Please design the cross-member that ties the rear ends of four frame legs on an engine-carrying vehicle, 60 a year. Heights are from the floor, widths from the centreline.

- Legs: 20 mm thick, centred 175 and 287 mm out on both sides; their square ends run from 35 to 129 mm high.
- Deck plate: lies on top, underside at 129 mm.
- Deck rim: a bent strip behind the legs. Its inside is 47 mm behind their ends, and turns each corner at 47 mm radius about a point 250 mm out, level with the leg ends.
- A 6 mm shelf, 76 to 82 mm high, butts against the member's rear and props the rim.
- A thin sensor lead must pass forward on the centreline, about 96 mm up.

The member keeps the legs parallel, and carries a person's 1 kN on the deck's tail. All joints are permanent.

Load hardly matters here: 1 kN in the middle of the 330 mm between the inner legs gives about 3 MPa. The joints and the rim's corners set the shape.

I use a flat bar, laser cut from 20 mm S355, the same thickness as the legs it is welded to. It is 94 mm high, to fill the legs' ends from 35 to 129 mm and meet the deck.

Its length is 578 mm. At the bar's rear face, 20 mm behind the legs, the rim's inside has already curved in to 250 + √(47² − 20²) = 292.5 mm. The bar ends at 289 mm and clears it by 3.5 mm. This also leaves 8 mm of each outer leg's end bare as a ledge for the weld.

A 24 mm hole on the centreline, 96.5 mm up, lets the lead through above the shelf.

The part in CadQuery (millimetres):

```python
"""Tail bar, drawn lying flat: x from the centreline, y the height from the floor, z forward from its rear face."""

import cadquery as cq

DECK_TOP = 135
DECK_T = 6
EDGING = (35, 65)
EDGING_LOW = 72
FRAME_LOW = 35
BAR_T = 20
LEG_X = (175, 287)

LEG_TOP = DECK_TOP - DECK_T

result = (
    cq.Workplane("XY")
    .center(0, (LEG_TOP + FRAME_LOW) / 2)
    .rect(2 * LEG_X[1] + 4, LEG_TOP - FRAME_LOW)
    .extrude(BAR_T)
)

# cable way
cable_way = (
    cq.Workplane("XY")
    .center(0, EDGING_LOW + EDGING[1] / 2 - 8)
    .circle(24 / 2)
    .extrude(BAR_T)
)
result = result.cut(cable_way)
```
